Eight caps a machine, 160 a year, close the shaft bores in the sides of belt-pulley housings; some also keep a 32 mm ball bearing from moving outward, and the rest only shut out glass dust. Measured inward from the housing's outer face, there is a recess 52.4 mm square and 4 deep with 6.2 mm corners, M4 threads at ±19 mm in both directions from the bore's axis, and the bearing's face at 7 mm, in a 32 mm bore. The six places without a bearing have a 34 mm bore instead, which ends at the same 7 mm. The cap may touch only the bearing's outer ring, from 27 mm diameter outward, must not preload it, carries about 10 N of shaft weight, and may not stand out of the housing, since other parts pass close by.

One cap serves both duties, so there is a single piece to make 160 times. It is milled from 6061 plate, spigot side first.

The plate is 52 mm square and 4 thick, which fills the recess flush with 0.2 mm of play all round. Four countersunk M4 screws keep their heads flush with the face.

A ring reaches 2.9 mm further in. The bearing lies 3 mm behind the recess, so 0.1 mm stays free and tightening the screws can't preload it. The ring is 31.95 mm outside, to slide into the 32 mm bore, with a lead-in at its tip. Its 27 mm bore keeps it off the bearing's seal and inner ring.

The load is only some 10 N, so the thickness follows from the recess and the screw heads, not from strength.

The model, in CadQuery:

```python
"""Bearing cap."""

import cadquery as cq

CLEARANCE = {3: 3.4, 4: 4.5, 5: 5.5, 6: 6.6, 8: 9}
SUNK_HEAD = 2.24  # ISO 10642, in thread diameters
LEAD_IN = 0.5
SLIP = 0.05  # comes off a spigot that slides into its bore

BEARING_D = 32
CAP_SIDE, CAP_T, CAP_R, CAP_SPIGOT, CAP_BORE, CAP_SCREW_AT = 52, 4, 6, 2.9, 27, 19


def spigot(root, d, bore, length):
    """A ring that slides into a bore of d, with a lead-in."""
    return (
        cq.Workplane("XY", origin=root)
        .circle((d - SLIP) / 2)
        .extrude(-length)
        .faces("<Z")
        .edges()
        .chamfer(LEAD_IN)
        .cut(cq.Workplane("XY", origin=root).circle(bore / 2).extrude(-length))
    )


def make_bearing_cap():
    """The outer face lies at z = 0, and the ring points inward, to -z."""
    return (
        cq.Workplane("XY")
        .rect(CAP_SIDE, CAP_SIDE)
        .extrude(-CAP_T)
        .edges("|Z")
        .fillet(CAP_R)
        .union(spigot((0, 0, -CAP_T), BEARING_D, CAP_BORE, CAP_SPIGOT))
        .faces(">Z")
        .workplane(origin=(0, 0, 0))
        .rarray(2 * CAP_SCREW_AT, 2 * CAP_SCREW_AT, 2, 2)
        .cskHole(CLEARANCE[4], SUNK_HEAD * 4, 90)
    )


result = make_bearing_cap()
```
